Two of these halves close from front and back to hold a ride-on's handlebar on its steering post.

- Datum: the bar's axis, level and across the ride; the bar is 22.2 mm in diameter.
- The post is upright, 25 mm in diameter, and ends 13 mm below the datum. An 8 × 32 mm pin passes through it fore and aft, 30 mm below the datum, and stands out equally at both ends.
- The rider turns the bar with up to 30 N m about the post. The bar must not shift, and the pin must not work out.
- It sits in front of the rider's chest, so no sharp edges.
- 600 halves a year; the operator removes the bar with a hexagon key.

Both halves can be the same piece. Each has two counterbored clearance holes on one side and two M5 threads on the other, so a half turned round faces threads with holes. One program then makes all 600, milled from aluminium 6061-T6.

The body is 60 × 75 × 19 mm. A groove for the bar crosses it, and one for the post runs down from there. Each half stops 0.5 mm short of the middle, so the screws grip the tubes before the faces meet.

Torque doesn't rely on friction: the pin takes 30 N m / 25 mm = 1.2 kN at each side of the post. Its 8.2 mm hole is blind, with 3 mm of metal left, so the pin is shut in. The corners have a 14 mm radius and the outer edges 4 mm, for the rider's sake.

The model, in FreeCAD:

```python
"""Clamp half. The bar runs along x and the post down y. Each half has two screws of its own, and threads for the other's two."""

import FreeCAD as App
import Part
from FreeCAD import Vector

CLEAR = {3: 3.4, 4: 4.5, 5: 5.5, 6: 6.6, 8: 9, 10: 10.4}  # holes for screws
POST_D = 25
BAR_D = 22.2
CLAMP_W, CLAMP_UP, CLAMP_DOWN, CLAMP_T, CLAMP_GAP, CLAMP_CORNER, CLAMP_EDGE, GROOVE_END = 60, 27, 48, 19, 1, 14, 4, 8
CLAMP_BOLT_Y, CLAMP_BOLT_Z, COUNTERBORE = 19, (17, -36), (9.5, 6)
PIN_L = 32
PIN_HOLE = 8.2
PIN_DOWN = 30

groove = Part.makeCylinder(POST_D / 2, CLAMP_DOWN + 1, Vector(0, 0, 0), Vector(0, -1, 0))
groove = groove.makeFillet(GROOVE_END, [e for e in groove.Edges if e.CenterOfMass.y > -0.01])

top = CLAMP_GAP / 2 + CLAMP_T
half = Part.makeBox(CLAMP_W, CLAMP_UP + CLAMP_DOWN, CLAMP_T, Vector(-CLAMP_W / 2, -CLAMP_DOWN, CLAMP_GAP / 2))
half = half.makeFillet(CLAMP_CORNER, [e for e in half.Edges if e.BoundBox.ZLength > 1])
half = half.makeFillet(CLAMP_EDGE, [e for e in half.Edges if e.CenterOfMass.z > top - 0.01])

bar = Part.makeCylinder(BAR_D / 2, 2 * CLAMP_W, Vector(0, 0, -CLAMP_W))
bar.rotate(Vector(0, 0, 0), Vector(0, 1, 0), 90)
half = half.cut(bar).cut(groove)

for z in CLAMP_BOLT_Z:
    half = half.cut(Part.makeCylinder(CLEAR[5] / 2, top + 1, Vector(-CLAMP_BOLT_Y, z, 0)))
    half = half.cut(Part.makeCylinder(COUNTERBORE[0] / 2, COUNTERBORE[1] + 1, Vector(-CLAMP_BOLT_Y, z, top - COUNTERBORE[1])))
for z in CLAMP_BOLT_Z:
    half = half.cut(Part.makeCylinder(5 / 2, top + 1, Vector(CLAMP_BOLT_Y, z, 0)))  # M5
half = half.cut(Part.makeCylinder(PIN_HOLE / 2, PIN_L + 1, Vector(0, -PIN_DOWN, -(PIN_L + 1) / 2)))

result = half.removeSplitter()
Part.show(result)
```
